Position lamps shine through the side wall of a drone's hollow arm. Design the window that covers them and carries their board. Origin: middle of the opening's lower edge, on the arm's outer face; x along the arm, y up, z outward, in mm.

- The wall is 0.9 thick and leans inward by 0.8° toward the top. Its opening is 17.1 wide at the bottom, 16.5 at the top and 3.35 high, with rounded upper corners. Another part closes it along y = 0.
- The lamp board measures 20 x 4.6 x 0.8 and has 1.3 holes at x = ±7.6, y = 2.5. Its red lamps need 1.3 of free height in front of them.
- Motor wires run along the opposite wall, so keep within 4.8 of the outer face.
- The lamps should be hidden when off and visible when on.
- It must not be possible to push the window out or in.
- Outdoors, in sun and fair weather; 100,000 a year.

Dark tinted polycarbonate hides the board and still passes red light, and it is tough enough for a wall that gets knocked. It is injection moulded in one piece with the lamp board's holder.

The pane fills the opening, 17 mm wide at the bottom and 3.3 high, and is drawn to end 0.03 mm behind the arm's face at its lower edge. Behind the wall it grows into a flange 19 mm long and 4.6 high. This can't pass outward through the opening, and the adhesive on its face resists a push inward. The wall leans, so the pane's upper edge is drawn 0.016 mm proud, and the pane reaches 0.97 mm out from the flange through a 0.9 mm wall, so the flange alone doesn't set it flush. Press the pane against a flat plate laid on the arm's face until the adhesive has set, and no edge stands proud. This leaves the adhesive 0.07 mm of room.

Two posts of 2.3 mm rise from the back of the flange and end 1.3 mm behind it, which is the height the lamps need. Pins of 1.15 mm on their ends enter the board's holes with 0.15 mm of play, and a drop of adhesive on each holds the board. They end 4.25 mm behind the arm's face, so the wires keep their side of the arm. Pane, flange and pins all draw along one line, without a slide.

CAD program (build123d, mm):

```python
"""Lamp window."""

import math
from build123d import *

DRAFT = math.tan(math.radians(0.8))
ARM_WALL = 0.9
WINDOW_L = 17
WINDOW_H = 3.3
LAMP_PEG = 7.6
LAMP_PEG_D = 1.3
LAMP_GAP = 1.3


def outline(corners, inset=0.0, z=0.0):
    """A closed wire through corners (x, y, radius), counter-clockwise, moved inward by inset."""
    points, bends, edges = [Vector(x, y, z) for x, y, _ in corners], [], []
    for k, (_, _, r) in enumerate(corners):
        a, b = (points[k] - points[k - 1]).normalized(), (points[(k + 1) % len(points)] - points[k]).normalized()
        turn = math.atan2(a.cross(b).Z, a.dot(b))
        inward = Vector(0, 0, 1).cross(a + b).normalized()
        tip = points[k] + inward * (inset / math.cos(turn / 2))
        r = max(r - math.copysign(1, turn) * inset, 0.15) if r else 0
        reach = r * abs(math.tan(turn / 2))
        bends.append((tip - a * reach, tip + inward * math.copysign(r / math.cos(turn / 2) - r, turn), tip + b * reach))
    for k, bend in enumerate(bends):
        if corners[k][2]:
            edges.append(Edge.make_three_point_arc(*bend))
        edges.append(Edge.make_line(bend[2], bends[(k + 1) % len(bends)][0]))
    return Wire(edges)


def stack(corners, *levels):
    """The outline lofted through levels (z, inset): a wall with its draft and chamfers."""
    return Solid.make_loft([outline(corners, inset, z) for z, inset in levels], ruled=True)


def rectangle(x0, x1, y0, y1, r=0):
    (x0, x1), (y0, y1) = sorted((x0, x1)), sorted((y0, y1))
    return [(x0, y0, r), (x1, y0, r), (x1, y1, r), (x0, y1, r)]


def brick(x0, x1, y0, y1, z0, z1, r=0):
    return Solid.extrude(Face(outline(rectangle(x0, x1, y0, y1, r), 0, z0)), (0, 0, z1 - z0))


def peg(x, y, z0, z1, d0, d1=None):
    at = Plane((x, y, z0), z_dir=(0, 0, math.copysign(1, z1 - z0)))
    return Solid.make_cone(d0 / 2, d1 / 2, abs(z1 - z0), at) if d1 else Solid.make_cylinder(d0 / 2, abs(z1 - z0), at)


def post(x, y, root, tip, d):
    """A round boss or core of diameter d at its tip, with draft toward its root."""
    return peg(x, y, root, tip, d + 2 * DRAFT * abs(tip - root), d)


LAMP_Y = 2.5  # the lamp's middle over the window's lower edge
LAMP_Z = -ARM_WALL - 1.15 - LAMP_GAP

half = WINDOW_L / 2
with BuildPart() as window:
    add(stack([(0.01 - half, 0, 0), (half - 0.01, 0, 0), (half - 0.3, WINDOW_H, 1.3), (0.3 - half, WINDOW_H, 1.3)], (-ARM_WALL - 0.1, 0), (-0.03, 0.02)))
    add(brick(-half - 1, half + 1, 0, WINDOW_H + 1.3, LAMP_Z + LAMP_GAP, -ARM_WALL - 0.1, 0.5))  # flange and pegs
    for x in (-LAMP_PEG, LAMP_PEG):
        add([post(x, LAMP_Y, -ARM_WALL - 0.5, LAMP_Z, 2.3), peg(x, LAMP_Y, LAMP_Z, LAMP_Z - 0.9, LAMP_PEG_D - 0.15)])

result = window.part
```
